- Joins a cross tube of a drilling rig's chassis to a track frame, so that the track can come off for repair.
- Datum: the tube's centre on the joint face.
- The tube is 200 mm long (fore and aft) by 150 mm high, with an 8 mm wall, and ends 20 mm short of the joint face.
- The track frame offers a flat steel plate, 20 mm thick, which ends 95 mm above the datum. Ribs on it leave 107 mm free below and 180 mm to each side.
- Worst load: 50 kN upward at the track's centre, 130 mm beyond the joint face, plus 19 kN fore and aft.
- Tools reach the joint only from the tube's side.
- Mud, water and shocks.
- 160 a year, four to a rig.

The track must come off, so the tube gets a bolting flange. It fills the 20 mm gap exactly: a laser-cut S355 plate, welded to the tube's end.

There is little height to spare, so the bolts go fore and aft of the tube. The plate is 320 × 190 mm with six 22 mm holes for M20, three on each side, at 132 mm from the centre and 65 mm apart. That leaves 32 mm from the tube's wall to the bolt's centre, enough for the weld and a socket. The bolts screw into M20 threads in the track frame's plate, as no tool reaches a nut behind it.

The upward load makes 50 × 0.13 = 6.5 kNm. If the flange pivots on its edge, the farthest pair of bolts takes about 15 kN each. The load fore and aft makes 19 × 0.13 = 2.5 kNm, which adds nearly 3 kN to one of them. That is under 18 kN in all, far below what an M20 of class 10.9 holds. The cut edges are broken for the hands that guide the track into place. The plate also has an 80 mm hole in its middle.

CAD program (CadQuery, mm):

```python
"""Stub flange. x runs fore and aft, y up; the tube ends at z = 0, and the joint face with the datum is at z = 20."""

import cadquery as cq

CLEAR = {3: 3.4, 5: 5.5, 6: 6.6, 8: 9, 10: 11, 12: 13.5, 16: 17.5, 20: 22}  # ISO 273, medium
EDGE_BREAK = 0.3  # on the cut edges that a hand meets
STUB_BOLTS = [(y, z) for y in (-132, 132) for z in (-65, 0, 65)]


def break_edges(plate):
    """Chamfers cut edges; the screws' holes stay square."""
    return plate.faces("|Z").edges().chamfer(EDGE_BREAK)


plate = (
    cq.Workplane("XY")
    .box(320, 190, 20, centered=(True, True, False))
    .edges("|Z")
    .fillet(15)
    .faces(">Z")
    .workplane(origin=(0, 0, 20))
    .hole(80)
)

result = (
    break_edges(plate)
    .faces(">Z")
    .workplane(origin=(0, 0, 20))
    .pushPoints(STUB_BOLTS)
    .hole(CLEAR[20])
)
```
